How do we hang a steel thumb anchor on a plastic palm? This part is the answer, 100 a year.

The anchor's foot is a flat 12 x 16 mm and 3 mm thick. Six M2 x 8 cap screws pass through it, in two columns 5 mm apart and three rows at 5 mm, centred on the foot. The foot must lie 1 mm above the palm's surface.

Behind that surface the printed PETG palm is solid for 27 mm of depth on the foot's centre line, and for about 24 mm under the foot's shallowest corner. You may have a pocket there of any depth up to 21 mm. From the back of the hand an M3 x 16 screw can reach it on the foot's centre line; its head seats 27 mm below the surface.

With 25 kg on the thumb, 10 N m try to tip the foot out. The plastic must not yield, and the anchor will be taken off for service.

A plate on the surface would peel off under 10 N m, so the part goes deep. I mill it from 7075-T6, which holds M2 threads well, and anodise it.

A flange 12 x 16 x 1 mm matches the anchor's foot. Behind it a shank of 10 x 14 mm goes 20 mm into the palm and is bonded there. The shank bears on the pocket's walls like a peg: 6 x 10,000 / (10 x 20²) = 15 MPa on the narrower side, or 18 MPa at the worst place by estimate, which solid PETG stands, as it yields at about 45 MPa.

Six M2 holes are tapped 6 mm deep from the front. The screws reach 5 mm into them. An M3 hole, tapped 10 mm from the other end, lets a screw from the back draw the flange home while the glue sets, and hold it afterwards. About 2 mm of metal stay between the two sets of holes. The shank's end has a 0.5 mm chamfer to enter the pocket.

CAD program (CadQuery, mm):

```python
"""Backing plate. z = 0 is the palm's surface, with the flange on +z; the foot's centre is at PLATE_AT, not at the origin."""

import cadquery as cq

BACKING_T = 1
PLATE_AT = (-15.7, 10.7)
PLATE_W = 12
PLATE_H = 16
PLATE_R = 2
PLATE_PITCH = 5
PLATE_HOLES = [(PLATE_AT[0] + i * PLATE_PITCH / 2, PLATE_AT[1] + j * PLATE_PITCH) for j in (1, 0, -1) for i in (-1, 1)]
SHANK_STEP = 1
SHANK_L = 20
SHANK_EDGE = 0.5
PLATE_TAP_L = 6
DRAW_TAP_L = 10
TAP_RUN_OUT = 1.5


def at_z(z):
    return cq.Workplane("XY", origin=(0, 0, z))


def plate_block(length, grow=0):
    return (
        at_z(0)
        .center(*PLATE_AT)
        .rect(PLATE_W + 2 * grow, PLATE_H + 2 * grow)
        .extrude(length)
        .edges("|Z")
        .fillet(PLATE_R + grow)
    )


shank = plate_block(-SHANK_L, -SHANK_STEP).faces("<Z").edges().chamfer(SHANK_EDGE)
plate = plate_block(BACKING_T).union(shank)
for d, run_out in ((2, 0), (1.6, TAP_RUN_OUT)):
    plate = plate.cut(at_z(BACKING_T).pushPoints(PLATE_HOLES).circle(d / 2).extrude(-PLATE_TAP_L - run_out))
for d, run_out in ((3, 0), (2.5, TAP_RUN_OUT)):
    plate = plate.cut(at_z(-SHANK_L).center(*PLATE_AT).circle(d / 2).extrude(DRAW_TAP_L + run_out))

result = plate
```
